- Job: a lengthwise member in the welded frame of a machine cabinet that carries a robot arm. Two lie at the bottom, two under the deck.
- Ends: butt against corner posts of 50 × 50 mm whose facing sides are 1296 mm apart.
- Flat faces needed: the deck or floor plate lies on top, a 2 mm skin is welded to the outside, cross members butt against the inside of the upper ones, and 20 mm foot pads are welded under the lower ones.
- Worst load, on an upper one: 6 kN downward from a cross member 221 mm from one end, with the arm at peak torque and the trays full.
- Indoors, with coolant mist.
- 800 a year.

The posts fix the length at 1296 mm and suggest the outside size: a 50 mm square section lies flush with them, so skins and plates meet flat faces without packing.

The wall follows from the load. With the ends taken as free to turn, the moment is 6000 × 1075 × 221/1296 = 1100 N m. A 50 × 50 × 3 tube has a section modulus of 8.0 cm³, which gives 138 MPa against a yield of 235. A 2 mm wall would see 192 MPa, too close for a welded frame.

S235 square tube is stock and welds without preparation. The piece needs two square saw cuts and no holes, since everything on it is welded. It is powder coated with the finished frame, which also covers the welds.

The part in FreeCAD (millimetres):

```python
"""Long beam."""

import FreeCAD as App
import Part
from FreeCAD import Vector

CABINET_L = 1400
SKIN = 2
FRAME, FRAME_WALL = 50, 3
INSET = SKIN + FRAME


def rounded_bar(w, h, radius, length):
    """Solid bar along x, about its middle, with its long edges rounded."""
    bar = Part.makeBox(length, w, h, Vector(-length / 2, -w / 2, -h / 2))
    long_edges = [e for e in bar.Edges if e.BoundBox.XLength > length / 2]
    return bar.makeFillet(radius, long_edges)


def box_tube(w, h, wall, length):
    """Hollow section along x, about its middle."""
    outer = rounded_bar(w, h, 1.5 * wall, length)
    inner = rounded_bar(w - 2 * wall, h - 2 * wall, 0.5 * wall, length)
    return outer.cut(inner)


result = box_tube(FRAME, FRAME, FRAME_WALL, CABINET_L - 2 * INSET)
Part.show(result)
```
